Three cord lines close a left prosthetic hand. This part anchors them on the outside of the upper-arm cuff and lets slack be taken up.

Positions are from the rear end of the cuff's rail, on its centre line, at the cuff's face; forward is toward the elbow.
- Rail: dovetail, 24 mm long, 2.4 mm high, 8.6 mm wide at the face and 11 mm at its top. A shelf lies 8.5 mm below the centre line.
- Each line ends at a sliding pin, 6 mm square and 34 mm long, which must not turn. An M3 × 20 screw with a 5.6 mm pan head draws it back. Take-up at least 6 mm.
- All lines run to one hole, 47 mm forward, 5.5 mm out and 3.5 mm below the centre line.
- Pull, all at once: 160, 160 and 80 N.
- Worn daily, up to 40 °C.
- 30 a year.

All three lines aim at one hole, so the pins should crowd round it. I set them in an L on an 8.5 mm pitch. One 160 N line lies 3.75 mm below the rail's centre, almost straight behind the hole. The other lies above it, and the 80 N line takes the outer place, where the slant is greatest.

Guides of 6.5 mm square leave 2 mm webs and 1.4 mm outer walls, thinned to 1.0 mm at the rounded upper corner of the outer guide. The level web, on which the upper pin bears, runs to the mouth and ends in small ramps.

The dovetail groove stops 9 mm from the rear face, so the cords draw its end against the rail: 400 N on 22.7 mm² is 18 MPa. When the cords are slack, only a drop of glue keeps the part from sliding back off the rail. The screw heads push on the 3 mm rear wall and squeeze the part against the rail; their offset also bends it across the layers, still to be tested. It is printed in PLA on its rear face, with guides and groove upright and free of support.

The part in build123d (millimetres):

```python
"""Left tensioner.

In the finished part x runs forward from its rear face, y outward and z upward from the axis of the upper inner pin.
The brief's datum, at the rail's rear end, lies at (9, -7.15, -4.75). The right one is built first, with y inward, and mirrored.
"""

import functools
from build123d import *

RUN_PLAY = 0.4  # on the diameter of a drilled bore that turns
LOOSE_PLAY = 0.5  # across a bore or guide that runs as printed
PUSH_PLAY = 0.2  # on each side of the rail in its groove, and half as much over the rail's top
STOP_GAP = 0.1
LEAD_IN = 0.4
CUFF_R = 35
CUFF_Y = 2
RAIL_T = 6.5
CUFF_OUT = CUFF_R + RAIL_T
BUTTRESS_Z = (-4, -13, -31)
TENSIONER_X, TENSIONER_L, TENSIONER_WALL, TENSIONER_END = -104, 34, 1.4, 3
TENSION_PIN = 6
TENSION_PITCH = 8.5
TENSION_AXES = {"index": (0, 0), "ring": (0, -TENSION_PITCH), "thumb": (-TENSION_PITCH, 0)}
GUIDE_WEB_SHORT, GUIDE_WEB_RAMP = 4, 1.5  # the upright web ends short of the mouth; the level one, which bears the index pin, runs on to it and ends in ramps
TENSION_SCREW_D = 3
DOVETAIL_W, DOVETAIL_H, DOVETAIL_LAND, DOVETAIL_X, DOVETAIL_Z = 11, 2.4, 0.6, (-95, -71), 4.5
TENSION_HALF = (TENSION_PIN + LOOSE_PLAY) / 2 + TENSIONER_WALL
TENSIONER_FOOT = TENSION_HALF + DOVETAIL_H
TENSION_AT = (CUFF_Y - CUFF_OUT - STOP_GAP - TENSIONER_FOOT, BUTTRESS_Z[0] + STOP_GAP + TENSION_HALF + TENSION_PITCH)


def outline(points, radius=0):
    """A closed polygon, drawn anticlockwise so that it faces up."""
    turning = sum(a[0] * b[1] - b[0] * a[1] for a, b in zip(points, (*points[1:], points[0])))
    face = Face(Wire.make_polygon(points if turning > 0 else points[::-1]))
    return face.fillet_2d(radius, face.vertices()) if radius else face


def dovetail(y, z, play=0.0):
    """The rail that stands out toward -y from a face at y."""
    wide, narrow, tip_y = DOVETAIL_W / 2 + play, DOVETAIL_W / 2 - 1.2 + play, y - DOVETAIL_H - play / 2
    flank = ((y + 1, narrow), (y - DOVETAIL_LAND, narrow), (tip_y + DOVETAIL_LAND, wide), (tip_y, wide))
    return outline([(out, z - half) for out, half in flank] + [(out, z + half) for out, half in flank[::-1]])


@functools.cache
def make_right_tensioner():
    far, guide, corner = TENSION_PITCH + TENSION_HALF, TENSION_HALF - TENSIONER_WALL, 0.6
    with BuildPart() as box:
        with BuildSketch(Plane.YZ) as section:
            add(outline(((TENSIONER_FOOT, TENSION_HALF), (-far, TENSION_HALF), (-far, 0.5 - TENSION_HALF), (0.5 - TENSION_HALF, -far), (TENSIONER_FOOT, -far))))
            fillet(section.vertices().filter_by(lambda v: v.X < 0), 3)
        extrude(amount=TENSIONER_L)
        with BuildSketch(Plane.YZ.offset(TENSIONER_END)):  # a guide for each pin
            with Locations(*TENSION_AXES.values()):
                RectangleRounded(2 * guide, 2 * guide, corner)
        extrude(amount=TENSIONER_L, mode=Mode.SUBTRACT)
        with BuildSketch(Plane.XZ):  # ramps on the level web
            for z, way in ((-guide, -1), (guide - TENSION_PITCH, 1)):
                add(outline(((TENSIONER_L - GUIDE_WEB_RAMP, z), (TENSIONER_L, z), (TENSIONER_L, z + way * LEAD_IN))))
        extrude(amount=guide - corner, both=True, mode=Mode.SUBTRACT)
        with BuildSketch(Plane.YZ.offset(TENSIONER_L)):  # the upright web's end
            with Locations((-TENSION_PITCH / 2, 0)):
                Rectangle(TENSION_PITCH, 2 * guide)
        extrude(amount=-GUIDE_WEB_SHORT, mode=Mode.SUBTRACT)
        with BuildSketch(Plane.YZ):
            with Locations(*TENSION_AXES.values()):
                Circle((TENSION_SCREW_D + RUN_PLAY) / 2)
        extrude(amount=TENSIONER_END, mode=Mode.SUBTRACT)
        with BuildSketch(Plane.YZ.offset(DOVETAIL_X[0] - TENSIONER_X)):  # the cords draw the groove's end against the rail
            add(dovetail(TENSIONER_FOOT + STOP_GAP, DOVETAIL_Z - TENSION_AT[1], PUSH_PLAY))
        extrude(amount=TENSIONER_L, mode=Mode.SUBTRACT)
    return box.part


part = make_right_tensioner()

with BuildPart() as left:
    mirror(part, about=Plane.XZ)

result = left.part
```
